The sliding shroud of a lift stage is made of two sheet halves, which meet in an upright joint on each side. This piece joins them from behind. Datum: the joint's middle at the shroud's lower edge, z up, mm.

- Shroud: sheet 2 thick, with holes for M2.5 countersunk screws at 10 to either side of the joint, z 5 and 73.
- The lip that carries the shroud begins at z 137.
- A fixed column passes 4.5 behind the sheet and must not be touched.
- The screws are turned from outside; no hand can reach behind.
- It keeps both edges level and closes the 0.6 gap between them.
- Handling loads only, 400 a year.

No hand reaches behind the joint, so the strip itself must hold the threads. That asks for some thickness, while the column allows less than 4.5 mm.

A flat strip of 3 mm 5052 settles it. An M2.5 thread gets more than six turns, and 1.5 mm stays free to the column. Screws 5 mm long pass the 2 mm sheet and end level with the strip's back, so nothing projects into that gap.

The strip is 30 mm wide, which leaves 5 mm beyond each row of holes. It runs from 0.5 mm above the shroud's edge, where it stays out of sight, to 2 mm below the lip. Over that length it closes the joint. Above z 73 it has no screws; the lip holds the sheets there.

It is cut by laser, with 1.5 mm corners, and tapped in a jig.

The model, in CadQuery:

```python
"""Seam strip, drawn lying flat: x across the joint, y up from the strip's own lower edge, z towards the sheet.

STRIP_Z and STRIP_SCREW_Z are heights in the whole stage, where the shroud's lower edge is at 108.
"""

import cadquery as cq

SUNK_D = 2.5
SEAM_SCREW_Y = 10
STRIP_SCREW_Z = (113, 181)
STRIP_W, STRIP_T, STRIP_Z = 30, 3, (108.5, 243)


foot, top = STRIP_Z
strip = (
    cq.Workplane("XY")
    .box(STRIP_W, top - foot, STRIP_T, centered=(True, False, False))
    .edges("|Z")
    .fillet(1.5)
    .faces(">Z")
    .workplane(origin=(0, 0, STRIP_T))
    .pushPoints([(k * SEAM_SCREW_Y, z - foot) for k in (-1, 1) for z in STRIP_SCREW_Z])
    .hole(SUNK_D)
)

result = strip
```
